A 150 W halogen lamp in a reflector sits on the lid of a laboratory centrifuge. This part covers it and carries its cooling fan; separate slotted plates close the two long sides.

Datum: lid's upper face, x rearwards from the middle of the cover.

- Reflector: from x -54 to 76, 61 wide where it rises through the lid, top at z 41.
- Fan: 80 × 80 × 25, 230 g, four M4 screws on a 71.5 square. Its axis is at x 17, over the reflector's outlet.
- Lid: M3 screws come up from below at x ±87, y ±25. Nobody can reach inside once the cover is on.
- A round cable, 7 across, enters at the rear and must not pull out.
- Earth: the cover encloses mains parts, so its protective earth wire goes to a pressed-in M4 stud that points down from the roof, at x -74 and 26 to the right of the middle, seen from the front.
- With the lid open, the cover's rear upper edge rests on the cabinet roof.
- Light, since it is lifted with the lid. 300 a year.

Heat and weight lead to a thin aluminium cover with the fan on its roof. With the fan's free flow of 21 m³/h, about 164 W warms the air by some 23 K.

I fold it from 1.5 mm 5052-H32, which takes an inside radius of one thickness. One strip, 90 mm wide, makes the roof, two leaning ends and two feet. The roof is 55 mm high and leaves 12.5 mm above the reflector for air to reach the 76 mm fan opening.

The feet turn inwards, so no ledge shows outside. They carry press nuts, because the screws come from below and nobody can hold a nut inside. The fan's holes take press nuts too.

The cable hole in the rear end is round with two flats, 12.7 × 11.4 mm, so a strain-relief bush snaps in and cannot turn. The bend at the rear upper edge gives the open lid a rounded edge to rest on.

The model, in CadQuery:

```python
"""Lamp hood."""

import cadquery as cq

LT = 1.5
HOOD_L, HOOD_W, HOOD_H, HOOD_LEAN = 196, 90, 55, 10
FAN_X = 17
FAN_BORE = 76
BUSH_HOLE = (12.7, 11.4)
CLINCH_HOLE = {3: 4.2, 4: 5.4}

HOOD_HALF = [(HOOD_L / 2 - HOOD_LEAN, HOOD_H - LT / 2), (HOOD_L / 2, LT / 2)]
HOOD_LINE = [(-x, z) for x, z in HOOD_HALF[::-1]] + HOOD_HALF
HOOD_BUSH = cq.Plane(
    origin=(HOOD_L / 2 - HOOD_LEAN / 4, 0, (HOOD_H + LT) / 4),
    xDir=(0, 1, 0),
    normal=(HOOD_H - LT, 0, HOOD_LEAN),
)


def flatted(d, flats):
    return cq.Sketch().circle(d / 2).rect(d + 1, flats, mode="i")


# folded sheet, open at both long sides; the inside radius is one thickness
hood = (
    cq.Workplane("XZ", origin=(0, HOOD_W / 2, 0))
    .polyline(HOOD_LINE)
    .close()
    .offset2D(LT / 2, "intersection")
    .extrude(HOOD_W)
    .edges("|Y")
    .fillet(2 * LT)
    .faces("<Y or >Y")
    .shell(-LT)
)

# opening between the feet
hood = hood.cut(
    cq.Workplane("XY").rect(HOOD_L - 2 * 17, HOOD_W + 2).extrude(LT)
)

# fan bore and its screw holes
hood = hood.cut(
    cq.Workplane("XY", origin=(FAN_X, 0, HOOD_H - LT))
    .circle(FAN_BORE / 2)
    .rarray(71.5, 71.5, 2, 2)
    .circle(CLINCH_HOLE[4] / 2)
    .extrude(LT)
)

# holes in the feet
hood = hood.cut(
    cq.Workplane("XY")
    .rarray(HOOD_L - 22, 50, 2, 2)
    .circle(CLINCH_HOLE[3] / 2)
    .extrude(LT)
)

# stud hole in the top
hood = hood.cut(
    cq.Workplane("XY", origin=(-74, -26, HOOD_H - LT)).circle(4 / 2).extrude(LT)
)

# flatted bush hole in the leaning rear end
hood = hood.cut(
    cq.Workplane(HOOD_BUSH)
    .workplane(offset=-LT / 2)
    .placeSketch(flatted(*BUSH_HOLE))
    .extrude(LT)
)

result = hood
```
